The electronics bay of a delivery robot needs a cover that keeps out half a litre spilled from the trays above. Datum: the top face of the two end shells, at the bay's middle; x to the right, y rearward.

The end shells' outline there is 440 x 444 mm, with 112 mm corners and ends bowed to 1,400. Between them the bay is open from y = -121 to 121. They have M4 threads at (±115,±180). The pillars' flat faces stand at x = ±213; beside them the end shells are cut off at x = ±211.6, which leaves a slot of 1.4 mm.

A closed ring of foam, 3 mm thick and 10 mm wide, is stuck underneath, 6 mm inside the outline. It seals when squeezed to 2 mm; its outer edge also presses on the pillars.

The lowest tray hangs 59 mm above the datum, and wiring leaves 15 mm free below it. Only a wiping hand, about 20 N, loads the cover. Technicians lift it off for service. 3,000 a year.

To shed water, the cover laps over both end shells instead of sitting between them, and its edge slopes off outward. It is moulded in black ABS, 3 mm thick, and only 5 mm high over the shells, so it slides out easily under the lowest tray.

A rim 3 mm wide stands on the end shells, with a hollow 2 mm deep inside it for the foam. Pads round the screws have the same 2 mm, so tightening can't crush the foam further. The screws are countersunk and leave nothing for a cloth to catch.

Four screws, in the threads that the end shells have, would be too few for the foam. Squeezed by a third, it pushes back with about 0.3 N per mm of its length (30 kPa on 10 mm). Between two screws, 230 mm apart, that would bow a 100 mm wide strip of the cover up by 5 x 0.3 x 230^4 / (384 x 2,200 x 225) = 22 mm, so the edge would lift until the foam is almost slack. The cover therefore has seven screws at each end, at (0,±200), (±74,±198), (±147,±186) and (±194,±129). They stand 74 mm apart, with their pads 1 to 2 mm inside the foam. The same sum then gives 0.24 mm, and about half of that once it counts that the cover runs on over its screws, so the foam stays squeezed to about 2.1 mm. Service pays for this with ten more screws to undo.

The end shells' designer is asked for M4 threads at these fourteen places, instead of the four at (±115,±180), in blind bosses 11 mm deep, which leaves 4 mm over the wiring.

Beside the pillars the cover is cut off at x = ±212.5, and there is no rim, so the foam's edge can reach the pillar and seal there. It does so only as far as y = ±120, where the foam curves away. From there on the slot between end shell and pillar lies outside the foam: level as far as y = ±148, then down the end shell's slope to the pillar's front or back edge. Water that runs along the pillar drips through it into the bay. The end shells' designer is therefore asked to have these four slots filled with silicone sealant over their whole length, flush with the end shells, and cured before the cover goes on. The cover still lifts off freely; whoever takes off an end shell cuts the sealant and renews it.

Inside its rim the cover stands 2 mm clear of the end shells, so the middle spans 400 mm without support, from pad to pad. A grid of ribs, 5 mm deep and 1.6 mm thick, stiffens it against the wiping hand. Taken as a beam 425 mm wide, in ABS of 2,200 MPa, it sags about 8 mm under 20 N in its middle. The ribs reach 3 mm below the datum, so 4 mm are still left over the wiring.

The model below has the holes and pads for all fourteen screws; the threads and the sealant belong to the end shells.

The part in FreeCAD (millimetres):

```python
"""Base lid. A cap that laps over both cowls (the end shells), so that spills run off outside. Z counts from the floor: the brief's datum lies at z = 291."""

import math
import FreeCAD as App
import Part
from FreeCAD import Vector


def tan(degrees):
    return math.tan(math.radians(degrees))


def sin(degrees):
    return math.sin(math.radians(degrees))


def cos(degrees):
    return math.cos(math.radians(degrees))


DEPTH = 531
SIDES = (-1, 1)
WALL = 3  # moulded shells
DRAFT = 1
SEAM = 0.5  # between neighbouring shells
RIB = 1.6
INSERT_BOSS = 10
CLEAR = {3: 3.4, 3.5: 4, 4: 4.5, 5: 5.5, 6: 6.6, 8: 9}  # ISO 273 clearance holes
BASE_W, BASE_D, BASE_R, BASE_BOW = 230, 255, 85, 1400  # half width, half depth, corner radius, radius of front and back
COWL_Z = 196
COWL_TOP = 291
BASE_TOP = 296
SHOULDER = [(COWL_Z, 231, 255, 85), (237, 230, 254, 85), (245, 228, 251, 86), (COWL_TOP, 220, 222, 112), (BASE_TOP, 218, 217, 112)]  # height, half width, half depth, corner
COWL_END = 116
LID_EDGE, LID_RIM, LID_RIB, LID_RIB_PITCH = 1.5, 3, 5, 70
LID_SCREWS = [(0, 200), *[(s * x, y) for s in SIDES for x, y in ((74, 198), (147, 186), (194, 129))]]  # close inside the gasket, and near enough to each other to keep it squeezed
PILLAR_X = 213  # the black faces toward the trays
SCREW_HEADS = {("ISO7380", 4): (7.6, 2.2, 2.5), ("ISO7380", 5): (9.5, 2.75, 3), ("ISO7380", 6): (10.5, 3.3, 4), ("ISO4762", 6): (10, 6, 5), ("ISO4762", 8): (13, 8, 6),
               ("ISO7045", 3): (5.6, 2.4, None), ("ISO7045", 4): (8, 3.1, None), ("ISO10642", 4): (8.96, 2.48, 2.5), ("ISO10642", 6): (13.44, 3.72, 4),
               ("TAPPING", 2.2): (4.2, 1.8, None), ("TAPPING", 3.5): (6.6, 2.9, None)}  # across, high, key


def oblong(width, height, z):
    """A rectangle about the Z axis."""
    corners = [Vector(a * width / 2, b * height / 2, z) for a, b in ((-1, -1), (1, -1), (1, 1), (-1, 1))]
    return Part.makePolygon(corners + corners[:1])


def tapered(width, depth, z, height, draft=DRAFT):
    """A prism that narrows by its draft."""
    narrower = 2 * height * tan(draft)
    return Part.makeLoft([oblong(width, depth, z), oblong(width - narrower, depth - narrower, z + height)], True, True)


def peg(at, way, diameter, length, draft=DRAFT):
    """A cone that starts at a point with this diameter and widens along way."""
    return Part.makeCone(diameter / 2, diameter / 2 + length * tan(draft), length, Vector(*at), Vector(*way))


def rib(start, end, z, height):
    """A drafted rib between two points of a wall that lies at z."""
    origin = Vector(start[0], start[1], z)
    run = Vector(end[0], end[1], z) - origin
    tip = RIB / 2 - abs(height) * tan(DRAFT)
    across = Vector(0, 0, 1).cross(run).normalize()
    points = [origin + across * u + Vector(0, 0, v) for u, v in ((-RIB / 2, 0), (RIB / 2, 0), (tip, height), (-tip, height))]
    return Part.Face(Part.makePolygon(points + points[:1])).extrude(run)


def plan(z, inset=0, half_w=BASE_W, half_d=BASE_D, corner=BASE_R, front=BASE_BOW):
    """The base seen from above: straight sides, bowed front and back, round corners."""
    cx = half_w - corner
    swing = math.degrees(math.asin(cx / (front - corner)))
    cy, r = half_d - front + (front - corner) * cos(swing), corner - inset
    arc = [(cx + r * cos(a), cy + r * sin(a)) for a in (0, 45, 90 - swing)]
    a, b, c, d = ([Vector(sx * x, sy * y, z) for x, y in arc[::sx * sy]] for sx, sy in ((1, 1), (-1, 1), (-1, -1), (1, -1)))
    edges = [Part.Arc(*a), Part.Arc(a[2], Vector(0, half_d - inset, z), b[0]), Part.Arc(*b), Part.LineSegment(b[2], c[0]),
             Part.Arc(*c), Part.Arc(c[2], Vector(0, inset - half_d, z), d[0]), Part.Arc(*d), Part.LineSegment(d[2], a[0])]
    return Part.Wire([edge.toShape() for edge in edges])


def lid_hollow():
    """The room for the gasket inside the lid's rim"""
    return Part.makeLoft([plan(z, LID_RIM + (z - COWL_TOP) * tan(30), *SHOULDER[-2][1:]) for z in (COWL_TOP, BASE_TOP - WALL)], True, True)


def countersunk(x, y, z, radius, head_radius):
    """The room for a countersunk screw, down from its head at z."""
    at, down = Vector(x, y, z), Vector(0, 0, -1)
    hole = Part.makeCylinder(radius, 2 * (BASE_TOP - COWL_TOP), at, down)
    return hole.fuse(Part.makeCone(head_radius, 0, head_radius, at, down))


LID_HOLES = [(x, way * y) for way in SIDES for x, y in LID_SCREWS]

under = BASE_TOP - WALL
lid = Part.makeLoft([*[plan(COWL_TOP + high, high * tan(2 * DRAFT), *SHOULDER[-2][1:]) for high in (0, LID_EDGE)], plan(BASE_TOP, 0, *SHOULDER[-1][1:])], True, True)
lid = lid.cut(lid_hollow())
lid = lid.common(tapered(2 * (PILLAR_X - SEAM), DEPTH, COWL_TOP, BASE_TOP - COWL_TOP))
along = [rib((k * LID_RIB_PITCH, 6 - COWL_END), (k * LID_RIB_PITCH, COWL_END - 6), under, -LID_RIB) for k in range(-2, 3)]
across = [rib((-2.2 * LID_RIB_PITCH, k * LID_RIB_PITCH), (2.2 * LID_RIB_PITCH, k * LID_RIB_PITCH), under, -LID_RIB) for k in (-1.5, -0.5, 0.5, 1.5)]
pads = [peg((x, y, COWL_TOP), (0, 0, 1), INSERT_BOSS, under - COWL_TOP) for x, y in LID_HOLES]  # pads that set the gasket's squeeze
lid = lid.multiFuse(along + across + pads).removeSplitter()
lid = lid.cut([countersunk(x, y, BASE_TOP, CLEAR[4] / 2, SCREW_HEADS["ISO10642", 4][0] / 2) for x, y in LID_HOLES])

result = lid
Part.show(result)
```
